Design the housing's skin for a bench shaker: front, control panel, deck and back, between side plates 165.6 mm apart inside. The origin is the drive axis at bench level; y points back.

- Base plate: top at z = 11, y from -152 to 85.
- Deck: top at z = 106, with an 84 mm drive opening and four M5 posts at (±75, -85) and (±75, 75).
- Panel: falls 20° toward the user from y = -102. Measured from that edge, down the slope: rocker 13 x 19.2 at (-62, 53), window 45 x 23 at (-14.5, 56), 7 mm encoder bush at (41, 36), 17 mm key at (61, 58), 4 mm lamps at x = -31, -14.5 and 2, 38.5 down. A board hangs behind on fixings at x = -44, 24 and 66, 20 and 72 down.
- Back: at y = 87, with a C14 inlet, 27.5 x 32, at x = -54, z = 76, its two screws 40 mm apart, and an M4 earth stud at x = -10, z = 32.
- Up to 45 W of heat must leave.
- Hands and ethanol touch it.
- 2,000 a year.

The deck is wiped with ethanol, so I want no joint across it. One strip of 1.2 mm steel DC01 is laser cut flat with all its openings, then rolled and braked into chin, nose, panel, deck and back. Its only seams run along the side plates, where it is welded. Bare DC01 rusts, so the housing is lacquered after welding, with a lacquer that withstands ethanol. A moulded cover would need a large tool for 2,000 a year.

Outside radii are 46 mm at the chin, 19 at the nose, 12 at the brow and 3 at the back edge. The front lip ends at y = -148, so its end rests on the base plate, 4 mm behind the plate's front edge. The back wall comes down to z = 11.

The deck has 6.4 mm holes for M5 clinch nuts, since 1.2 mm is too thin for a thread. Eight slots of 36 x 3 mm in the upright back give about 850 mm² for warm air. Their edges and the free ends are broken by 0.2 mm, because hands meet them.

The model, in build123d:

```python
"""Shell."""

import math
from build123d import *

CLEAR = {3: 3.4, 4: 4.5}  # screw holes
CLINCH = {4: (5.4, 7.9), 5: (6.4, 8.7)}  # clinch nuts: shank, body
STANDOFF_D = 4.2
STUD_D = 4
EDGE_BREAK = 0.2  # cut edges that a hand meets are brushed before the lacquer
WIDTH, SHEET = 168, 1.2
NOSE_Y, BROW_Y, BACK_Y = -194, -102, 87
BOTTOM_Z, DECK_Z, SLOPE = 11, 106, 20
BACK_R = 3
BROW_R = 12
NOSE_R = 19
CHIN_R = 46
NOSE_Z = DECK_Z - (BROW_Y - NOSE_Y) * math.tan(math.radians(SLOPE))
LIP_Y = NOSE_Y + CHIN_R  # the shell ends on the base, clear of a driver on the panel board's screws
OPENING_D = 84  # for the drive
INLET_AT, INLET_CUT, INLET_SCREWS, EARTH_AT = (-54, 76), (27.5, 32), [(-20, 0), (20, 0)], (-10, 32)  # x, z on the back
VENT_AT, VENT, VENT_PITCH, VENTS = (38, 72), (36, 3), 8, 8
PANEL = Location((0, BROW_Y, DECK_Z), (SLOPE, 0, 0))
ROCKER_AT = (-62, -53)
ROCKER_CUT = (13, 19.2)
DISPLAY_AT = (-14.5, -56)
WINDOW = (45, 23)
LAMP_D, LAMP_PITCH, LAMP_Y = 4, 16.5, -38.5
LAMPS = [(DISPLAY_AT[0] + k * LAMP_PITCH, LAMP_Y) for k in (-1, 0, 1)]
KNOB_AT = (41, -36)
KEY_AT = (61, -58)
KEY_D = 17
PANEL_PCB_HOLES = [(x, y) for x in (-44, 24, 66) for y in (-20, -72)]
POSTS = [(x, y) for y in (-85, 75) for x in (-75, 75)]
POST_D = 5


def housing_outline():
    """The housing from the side: y, z."""
    rounds = {(BACK_Y, DECK_Z): BACK_R, (BROW_Y, DECK_Z): BROW_R, (NOSE_Y, NOSE_Z): NOSE_R, (NOSE_Y, BOTTOM_Z): CHIN_R}
    with BuildSketch() as outline:
        Polygon((BACK_Y, BOTTOM_Z), *rounds, align=None)
        for corner, radius in rounds.items():
            fillet(outline.vertices().sort_by_distance((*corner, 0))[0], radius)
    return outline.sketch


def deck_holes():
    with BuildSketch() as holes:
        Circle(OPENING_D / 2)
        with Locations(*POSTS):
            Circle(CLINCH[POST_D][0] / 2)
    return holes.sketch


def panel_holes():
    with BuildSketch() as holes:
        with Locations(ROCKER_AT):
            Rectangle(*ROCKER_CUT)
        with Locations(DISPLAY_AT):
            RectangleRounded(WINDOW[0] + 0.4, WINDOW[1] + 0.4, 2)
        for places, d in ((LAMPS, LAMP_D + 0.4), ([KNOB_AT], 7.5), ([KEY_AT], KEY_D + 1), (PANEL_PCB_HOLES, STANDOFF_D)):
            with Locations(*places):
                Circle(d / 2)
    return holes.sketch


def back_holes():
    with BuildSketch() as holes:
        with Locations(INLET_AT):
            Rectangle(*INLET_CUT)  # for an IEC 60320 C14 inlet
            with Locations(*INLET_SCREWS):
                Circle(CLEAR[3] / 2)
        with Locations(EARTH_AT):
            Circle(STUD_D / 2)
        with Locations(VENT_AT), GridLocations(VENT_PITCH, 0, VENTS, 1):
            SlotOverall(*VENT, rotation=90)
    return holes.sketch


outline, deck, panel, back = housing_outline(), deck_holes(), panel_holes(), back_holes()
with BuildPart() as shell:
    with BuildSketch(Plane.YZ):
        add(outline)
        offset(amount=-SHEET, mode=Mode.SUBTRACT)
        with Locations((LIP_Y, BOTTOM_Z)):
            Rectangle(BACK_Y - SHEET - LIP_Y, 4 * SHEET, align=(Align.MIN, Align.CENTER), mode=Mode.SUBTRACT)
    extrude(amount=WIDTH / 2 - SHEET, both=True)
    for plane, holes in ((Plane.XY.offset(DECK_Z), deck), (Plane(PANEL), panel), (Plane.XZ.offset(-BACK_Y), back)):
        with BuildSketch(plane):
            add(holes)
        extrude(amount=2 * SHEET, both=True, mode=Mode.SUBTRACT)
    skins = shell.faces().filter_by(Axis.Y).sort_by(SortBy.AREA)[-2:]
    vents = [edge for face in skins for edge in face.inner_wires().sort_by(Axis.X)[-VENTS:].edges()]
    ends = shell.edges().filter_by(Axis.X).filter_by_position(Axis.Z, 0, BOTTOM_Z + 2 * SHEET)
    chamfer([*vents, *ends], EDGE_BREAK)  # its other edges are welded or covered

result = shell.part
```
